Design the piece that ties a telescope's upright azimuth shaft to its wooden ground board. The shaft ends in a head of 42 mm diameter and 11 mm thickness with four M5 threads at 16 mm radius, and the underside of that head must stand 5 mm above the board. The shaft has to be centred and can't turn: a slipping clutch puts up to 17 Nm into it, and hand pushes add about 50 N sideways, but no weight rests here. When the base is lifted by its handles, though, the ground board hangs from this piece with about 80 N. The board has a solid centre 130 mm across, and the turntable passes 10 mm above it. It is used outdoors in dew, at 300 a year.

A flat disc of 6061 aluminium does this, turned from a sawn blank, with its screw holes drilled in a jig. It is 110 mm across, inside the board's solid centre, and 7 mm thick, which leaves 3 mm below the turntable.

A recess of 42.05 mm, 2 mm deep, centres the shaft's head and puts its underside at the required 5 mm. Four M5 screws come up from below, countersunk so that the flange lies flat on the wood. At 16 mm radius they share the torque at 17 / (4 x 0.016) = 266 N each.

Wood is the weaker side, so its four screws stand further out, at 44 mm radius, where each sees 97 N. Lifting the base pulls on each with 80 / 4 = 20 N, which a 4 mm wood screw holds many times over. They are countersunk in the top face, out of the turntable's way.

CAD program (OpenSCAD, mm):

```openscad
/* Pivot flange. */

$fn = 96;

CLEAR = [[3, 3.4], [4, 4.5], [5, 5.5], [6, 6.6], [8, 9]];
BOARD = 25;
DISC_GAP = 10;
SHAFT_END = -30;
HEAD_D = 42;

PIVOT_T = BOARD + DISC_GAP + SHAFT_END + 2;

flange_r = 110 / 2;
bore_r = 10 / 2;
recess_r = (HEAD_D + 0.05) / 2;
recess_depth = 2;
rim_chamfer = 0.5;
recess_chamfer = 0.4;

eps = 0.01;

// Disc with its bore, head recess and chamfers
module disc() {
    rotate_extrude($fn = 256)
        polygon([
            [bore_r, 0],
            [flange_r, 0],
            [flange_r, PIVOT_T - rim_chamfer],
            [flange_r - rim_chamfer, PIVOT_T],
            [recess_r + recess_chamfer, PIVOT_T],
            [recess_r, PIVOT_T - recess_chamfer],
            [recess_r, PIVOT_T - recess_depth],
            [bore_r, PIVOT_T - recess_depth]
        ]);
}

// Countersunk through hole, going down from z = 0
module csk_hole(d, csk_d, csk_angle) {
    slope = tan(csk_angle / 2);
    rotate_extrude()
        polygon([
            [0, -PIVOT_T - eps],
            [d / 2, -PIVOT_T - eps],
            [d / 2, -(csk_d - d) / 2 / slope],
            [csk_d / 2 + eps * slope, eps],
            [0, eps]
        ]);
}

module polar_array(r, start, count) {
    for (i = [0 : count - 1])
        rotate([0, 0, start + i * 360 / count])
            translate([r, 0, 0])
                children();
}

module flange() {
    difference() {
        disc();

        // Countersunk from below
        polar_array(16, 45, 4)
            mirror([0, 0, 1])
                csk_hole(lookup(5, CLEAR), 11.2, 90);

        // Countersunk from above
        translate([0, 0, PIVOT_T])
            polar_array(44, 0, 4)
                csk_hole(lookup(4, CLEAR), 8, 90);
    }
}

flange();
```
